Closes the lower end of an underwater robot's hull and guides a docking rod up to the latch. Three a year. z = 0 is the floor it stands on.
- Hull tube: 153 outside, end at z = 3; bore 145.6 to z = 11, tapering to 143 from z = 14.5 to 36; four radial 3.4 holes for M3 screws at z = 8, every 90 degrees from 20.
- Rod: 10 across, tip 8.6; may arrive 35 off centre.
- Latch housing: bore 22.1 from z = 43, sealed; M4 screws at (0, ±43), on pillars from z = 20. Its slide washer, 21.8 across, bore 11, lies at z = 54 and presses down with 200 N.
- M5 tie rods at (±40, ±33), ends at z = 9; ring weight, bore 132, standing at z = 34.
- Looking down: emitter 8 x 10 at (0, -56) and photodiode at (-52, 20), each behind an 18 x 3 window; transducer 16 x 12 at (0, 56); four 5 mm photodiodes round the rod, tilted 30 degrees inward.
- 5 m of water.

Tube seal, rod guide and latch must share one axis, so the cap is turned from ABS: plug and neck in one chucking, the cone in a second.

A 90 degree cone with a 90 mouth catches the tip up to 45 - 4.3 = 40.7 off centre and ends in a 10.6 throat. The cone's wall is 8.5 measured level, 6 square to its face. The 22 neck carries the washer: 200 N on 251 mm² is 0.8 MPa. Two grooves of root 19.7 squeeze 1.5 cord by 20%.

On the 142.7 plug, a groove of root 135 squeezes a 5 mm O-ring by 20%. Free, the ring measures 145, so it passes the tube's screw holes untouched in the 145.6 bore. A 145.3 step backs the tube under those screws.

The floor at z = 20 gives the tie rods 11 mm of grip; their drill stops 5 above the wet face. A 131 lip centres the weight. Lenses and windows lie 1 below the surface, where rod and floor can't rub them.

CAD program (CadQuery, mm):

```python
"""Bottom cap."""

import math

import cadquery as cq

PITCH = {3: 0.5, 4: 0.7, 5: 0.8, 8: 1.25, 10: 1.0, 12: 1.0}
TAP_DRILL = {3: 2.5, 4: 3.3, 5: 4.2, 8: 6.8, 10: 9.0, 12: 11.0}
LEAD = 0.5  # lead-in chamfer
HULL_FOOT = 3
LAND_D = 143
MOUTH_D = 145.6
FOOT_RELIEF = 8  # the mouth runs on past the foot screws' holes, so that the O-ring passes them untouched
PLUG_D = LAND_D - 0.3
CAP_GROOVE_D = 135
CAP_GROOVE_W = 6.6
TRANSDUCER_L = 12
TRANSDUCER_SEAT = 16.2
LEAD_HOLE = 5
BASE_D, BASE_H, BASE_SEAL_Z, BASE_FLOOR, BASE_ROOM_D = 152.6, 34, 19, 20, 120
STEP_D = MOUTH_D - 0.3  # the step backs the tube under the foot screws
BASE_LIP_D, BASE_LIP_H = 131, 3  # centres the trim weight
CONE_MOUTH, CONE_WALL, THROAT_D = 90, 8.5, 10.6  # 90 degree cone; its wall is measured level
NECK_D = 22
NECK_Z = 54
NECK_GROOVE_D = 19.7
NECK_SEALS = (46.5, 50.5)
SMALL_GROOVE_W = 2
DIODE_L = 4
DIODE_HOLE = 5.1
DIODE_R = 16
DIODE_TILT = 30
DIODE_SEAT = 6.2
LINK_BORE = 7
DIODE_BEARINGS = (45, 135, 225, 315)
SUNK = 1  # depth of a lens under any face that the rod or the floor rubs
EMITTER_L = 10
EMITTER_HOLE = 8.1
EMITTER_AT = (0, -56)
LINK_AT = (-52, 20)
HYDROPHONE_AT = (0, 56)
FOOT_SEAM = -25
FOOT_SCREW_Z = 8
FOOT_SCREW_DEPTH = 11.5
FOOT_BEARINGS = [FOOT_SEAM + 45 + 90 * k for k in range(4)]
LATCH_EAR_Y = 43
LATCH_SCREW_DEPTH = 10.2
LATCH_EARS = [(0, -LATCH_EAR_Y), (0, LATCH_EAR_Y)]
TIE_RODS = [(x, y) for x in (-40, 40) for y in (-33, 33)]
TIE_ROD_Z = 9
TIE_ROD_DEPTH = BASE_FLOOR - TIE_ROD_Z + 1.5
WINDOW_T, WINDOW_SEAT = 3, 0.2
SMALL_WINDOW = 18


def turned(points):
    """A turned piece from the (radius, z) corners of its outline."""
    return cq.Workplane("XZ").polyline(points).close().revolve(360, (0, 0, 0), (0, 1, 0))


def radial(bearing, radius, z):
    """A place on a cylinder, with its own z pointing outward."""
    c, s = math.cos(math.radians(bearing)), math.sin(math.radians(bearing))
    return cq.Plane(origin=(radius * c, radius * s, z), xDir=(0, 0, -1), normal=(c, s, 0))


def bore(at, diameter, depth):
    """A round cutter that enters the wet face."""
    return cq.Workplane("XY").pushPoints([at]).circle(diameter / 2).extrude(depth)


def tapped(body, plane, points, d, depth):
    """Blind threads, drilled three pitches deeper."""
    return (
        body.copyWorkplane(cq.Workplane(plane))
        .pushPoints(points)
        .cboreHole(TAP_DRILL[d], d, depth, depth + 3 * PITCH[d])
    )


def groove(outer, root, middle, width):
    return turned([(root / 2, middle - width / 2), (outer / 2 + 1, middle - width / 2), (outer / 2 + 1, middle + width / 2), (root / 2, middle + width / 2)])


CONE_TOP = (CONE_MOUTH - THROAT_D) / 2
CONE_BACK = CONE_MOUTH / 2 + CONE_WALL  # radius plus height on the cone's dry side
BASE_SIDE = [(BASE_D / 2 - LEAD, 0), (BASE_D / 2, LEAD), (BASE_D / 2, HULL_FOOT), (STEP_D / 2, HULL_FOOT), (STEP_D / 2, HULL_FOOT + FOOT_RELIEF - LEAD),
             (PLUG_D / 2, HULL_FOOT + FOOT_RELIEF + 1), (PLUG_D / 2, BASE_H - 2), (PLUG_D / 2 - 1, BASE_H),
             (BASE_LIP_D / 2, BASE_H), (BASE_LIP_D / 2, BASE_H + BASE_LIP_H - LEAD), (BASE_LIP_D / 2 - LEAD, BASE_H + BASE_LIP_H)]
NECK = [(NECK_D / 2, CONE_BACK - NECK_D / 2), (NECK_D / 2, NECK_Z - 1), (NECK_D / 2 - LEAD, NECK_Z)]
BASE_WINDOW_SEAT = SMALL_WINDOW + 2 * WINDOW_SEAT
EMITTER_Z = SUNK + WINDOW_T + LEAD  # its lens stands in air behind a flat window, since a wet lens doesn't focus
BASE_SEATS = [(EMITTER_AT, EMITTER_HOLE, EMITTER_Z + EMITTER_L - SUNK, LEAD_HOLE), (HYDROPHONE_AT, TRANSDUCER_SEAT, TRANSDUCER_L, LEAD_HOLE),
              (LINK_AT, BASE_WINDOW_SEAT, WINDOW_T, LINK_BORE)]  # in the wet face: place, across, deep, hole behind it


def diode_place(tool, bearing):
    """Where a guidance photodiode meets the cone's wet face; its own z points into the hull."""
    return (
        tool.rotate((0, 0, 0), (0, 1, 0), DIODE_TILT)
        .translate((DIODE_R, 0, CONE_MOUTH / 2 - DIODE_R))
        .rotate((0, 0, 0), (0, 0, 1), bearing)
    )


room = [(BASE_ROOM_D / 2, BASE_H + BASE_LIP_H), (BASE_ROOM_D / 2, BASE_FLOOR), (CONE_BACK - BASE_FLOOR, BASE_FLOOR)]
cap = turned([(THROAT_D / 2, CONE_TOP), (CONE_MOUTH / 2, 0), *BASE_SIDE, *room, *NECK, (THROAT_D / 2, NECK_Z)])
cap = cap.cut(groove(PLUG_D, CAP_GROOVE_D, BASE_SEAL_Z, CAP_GROOVE_W))
for z in NECK_SEALS:
    cap = cap.cut(groove(NECK_D, NECK_GROOVE_D, z, SMALL_GROOVE_W))

diode_hole = cq.Workplane("XY").circle(DIODE_HOLE / 2).extrude(9, both=True)
diode_seat = cq.Workplane("XY", origin=(0, 0, SUNK + DIODE_L)).circle(DIODE_SEAT / 2).extrude(DIODE_L)
for bearing in DIODE_BEARINGS:
    cap = cap.cut(diode_place(diode_hole, bearing)).cut(diode_place(diode_seat, bearing))

floor = cq.Plane(origin=(0, 0, BASE_FLOOR), xDir=(1, 0, 0), normal=(0, 0, 1))
cap = tapped(cap, floor, TIE_RODS, 5, TIE_ROD_DEPTH)
cap = tapped(cap, floor, LATCH_EARS, 4, LATCH_SCREW_DEPTH)
for bearing in FOOT_BEARINGS:
    cap = tapped(cap, radial(bearing, STEP_D / 2, FOOT_SCREW_Z), [(0, 0)], 3, FOOT_SCREW_DEPTH)

for at, seat, deep, hole in BASE_SEATS:
    cap = cap.cut(bore(at, seat, deep + SUNK)).cut(bore(at, hole, BASE_FLOOR))
cap = cap.cut(bore(EMITTER_AT, BASE_WINDOW_SEAT, WINDOW_T + SUNK))

result = cap
```
